- Holds at least 4 ml of water and feeds a piezo mist disc at the tail of a toy tank. One per toy, 50,000 a year.
- Frame: z = 0 at the open rim, which faces rearward; y up.
- A 6 mm cotton wick lies along z, centred at (6, −1), and touches a 16 mm disc behind the rim. It should reach the last of the water.
- A soft seal, 2.2 thick outside its bead, lies on the rim and must be backed up round the disc.
- The cover's three screw bosses end at z −5.4, at (±19.5, 5.5) and (−4.5, −8.65); 2.6 mm screws come from the front.
- Hull ribs at x ±10 support the tank's floor at y −5.7 and its rim at y −10.5.
- Room: x ±27, y up to 10.7, and 19.5 deep, where a gear turns.
- Always wet inside.

Standing water and a soft seal set the task. PP takes up hardly any water, and a moulded cup has no joint except at its rim.

The cup is 33 mm wide and 18 deep, with 1.6 mm walls. Inside, about 360 mm² over 16.4 mm gives 5.9 ml, or roughly 5 after the wick and its ring. The floor lies at y −4.05, just under the wick, so the wick rests on it and drinks the last drops that get to it.

A ring 13 mm across rises to the rim and presses the seal onto the disc. A slit at floor level lets water in from both sides, and a narrower socket at the closed end holds the wick straight.

The slit runs from x −3 to x 15, 1.5 mm above the floor. If it opened only the ring's −x side, water would be shut in between the ring and the +x wall, up to the ring's top at y 5.5: about 29 mm² over 16.4 mm, or 0.5 ml, which the wick couldn't reach while the toy stands level. Slit on both sides, the ring stands on the closed end alone, and at the rim the seal spans a gap of 1.7 mm on each side, between the ring and the floor.

The rim has a 2 mm flange for the seal. Three ears, set back to z −5.4, take the screws. The third sits under the floor, because two side screws alone would leave the long lower edge free to lift. The flange is notched there to let the cover's boss pass.

The model, in CadQuery:

```python
"""Mist tank. z = 0 at its rim, which faces rearward; y up. A slit ring presses the seal onto the disc; the wick lies on the floor, in a socket."""

from math import radians, tan
import cadquery as cq

WALL = 1.6
DRAFT = 1.0
PIN_DRAFT = 0.6
SCREW_HOLE = 2.9
TANK = (33, 21, 18)
TANK_EARS = 19.5
TANK_EAR_DROP = 5.4
TANK_EAR_T = 3
TANK_FLANGE = 2
TANK_EAR_Y, FLOOR_EAR_X = 5.5, -4.5  # height of the two side ears, and the place of the one under the floor
MIST_AT = (6, -1)
WICK_D = 6
SIDES = (1, -1)


def both(half):
    """An outline from its half on the +x side."""
    return half + [(-x, y) for x, y in reversed(half) if x]


def post(at, d, root, tip, lean=PIN_DRAFT):
    """A boss or core pin that is d across at its tip and thickens toward its root."""
    h = abs(tip - root)
    cone = cq.Solid.makeCone(d / 2, d / 2 + h * tan(radians(lean)), h, cq.Vector(*at, tip), cq.Vector(0, 0, root - tip))
    return cq.Workplane(obj=cone)


TANK_FLOOR = MIST_AT[1] - WICK_D / 2 - 0.05
TANK_SCREWS = [(s * TANK_EARS, TANK_EAR_Y) for s in SIDES] + [(FLOOR_EAR_X, TANK_FLOOR - WALL - 3)]


def tank_plan():
    w, h = TANK[0] / 2, TANK[1] / 2
    return both([(w - 2, TANK_FLOOR - WALL), (w, TANK_FLOOR - WALL + 2), (w, h - 4), (w - 4, h)])


def tank_room():
    return cq.Workplane("XY").polyline(tank_plan()).close().offset2D(-WALL).extrude(WALL - TANK[2], taper=DRAFT)


def tank_ear(at, bearing, lean=2):
    return (
        cq.Workplane("XY")
        .center(-1.5, 0)
        .rect(9, 6.8)
        .extrude(-TANK_EAR_T, taper=lean)
        .rotate((0, 0, 0), (0, 0, 1), bearing)
        .translate((*at, -TANK_EAR_DROP))
    )


def tank_flange():
    """It is notched over the floor's ear, for the cover's boss."""
    notch = (
        cq.Workplane("XY")
        .box(7.6, TANK[1], TANK_FLANGE, centered=(True, False, False))
        .translate((FLOOR_EAR_X, TANK_FLOOR - WALL - TANK[1], -TANK_FLANGE))
    )
    return (
        cq.Workplane("XY")
        .box(TANK[0], TANK[1], TANK_FLANGE)
        .edges("|Z")
        .chamfer(4)
        .translate((0, 0, -TANK_FLANGE / 2))
        .cut(notch)
    )


end, (x, y) = WALL - TANK[2], MIST_AT

tank = cq.Workplane("XY").polyline(tank_plan()).close().extrude(-TANK[2], taper=DRAFT).union(tank_flange())
for at, bearing in zip(TANK_SCREWS, (0, 180, -90)):
    tank = tank.union(tank_ear(at, bearing))

# the slit ring, with the wick's socket
grow = 2 * (1 - end) * tan(radians(PIN_DRAFT))
slit = (
    cq.Workplane("XY", origin=(x, TANK_FLOOR + 0.25, 1))
    .rect(18 + grow, 2.5 + grow)
    .extrude(end - 1, taper=PIN_DRAFT)
)
ring = (
    post(MIST_AT, 13, end - 1, 0)
    .cut(post(MIST_AT, 10.4, 1, end + 2))
    .cut(post(MIST_AT, WICK_D + 0.1, 1, end))
    .cut(slit)
)
tank = tank.cut(tank_room().cut(ring))

screws = (
    cq.Workplane("XY", origin=(0, 0, -TANK_EAR_DROP))
    .pushPoints(TANK_SCREWS)
    .circle(SCREW_HOLE / 2)
    .extrude(-TANK_EAR_T)
)
result = tank.cut(screws)
```
